Minced meat leaves the cylinder of a sausage stuffer downward and must turn to a horizontal outlet. Take the cylinder's axis and the underside of its floor, at the centre, as datum. The floor is 1.5 mm stainless sheet, dished to an outside radius of 371.5 mm, with a 50 mm hole 20 mm toward the outlet. A stainless threaded spigot of 50 mm bore, with an end face 59 mm across, starts 58 mm from the axis with its centre 32 mm down. The connection is permanent and the passage must leave nowhere for meat to lodge. The deck is 103 mm down. Pressure reaches 3.8 bar if the crank is forced, and a hand may lean with 50 N on a nozzle, 196 mm beyond the spigot's start. It is washed daily; 3,000 a year.

Two mitred tubes would make this turn, but with an inside corner and one more seam to dress in a passage that carries raw meat. I make it as one investment casting in 304, polished, and welded to floor and spigot with the seams dressed flush inside.

The bore is 50 mm all the way, to match both neighbours. It follows a single bend of 38 mm radius, which is exactly the horizontal distance from the hole to the spigot, so there are no straight legs. The spigot's centre is only 32 mm down, so the floor cuts off the first 6 mm of the bend and the casting turns about 82 degrees. The inlet end is cut to the curve of the dished floor and sits on it without a gap. Its bore stands 0.3 mm inside the hole's edge at the rear and 0.4 mm beyond it toward the outlet; both steps must go when the seam is dressed, or meat will lodge there.

The wall is an even 3.5 mm. Pressure needs little of that (0.38 x 25 / 3.5 = 2.7 MPa in a straight tube, and about twice that, 5.3 MPa, on the inside of so tight a bend), and the hand on the nozzle adds less than 2 MPa. The outside comes to 57 mm, which leaves a 1 mm step on the spigot's face for the weld.

The model, in CadQuery:

```python
"""Elbow. The outlet points along +X.

The bend starts at the origin, on the axis of the floor's hole: 20 mm from the cylinder's axis
and 6 mm above the underside of the floor at its centre. The floor then cuts the inlet back.
FLOOR_Z and OUTLET_Z are heights above the bench.
"""

import cadquery as cq

WALL_T = 1.5
FLOOR_Z, DISH_R = 127, 370  # the floor is dished against the pressure
OUTLET_X, OUTLET_Z, OUTLET_D, ELBOW_R, ELBOW_WALL = 20, 95, 50, 38, 3.5
INLET_Z = OUTLET_Z + ELBOW_R

elbow = (
    cq.Workplane("XY")
    .circle(OUTLET_D / 2 + ELBOW_WALL)
    .circle(OUTLET_D / 2)
    .revolve(90, (ELBOW_R, 0, 0), (ELBOW_R, -1, 0))
)

# the inlet follows the dished floor
dish = (
    cq.Workplane("XY")
    .sphere(DISH_R + WALL_T)
    .translate((-OUTLET_X, 0, FLOOR_Z - INLET_Z + DISH_R + WALL_T))
)

result = elbow.cut(dish)
```
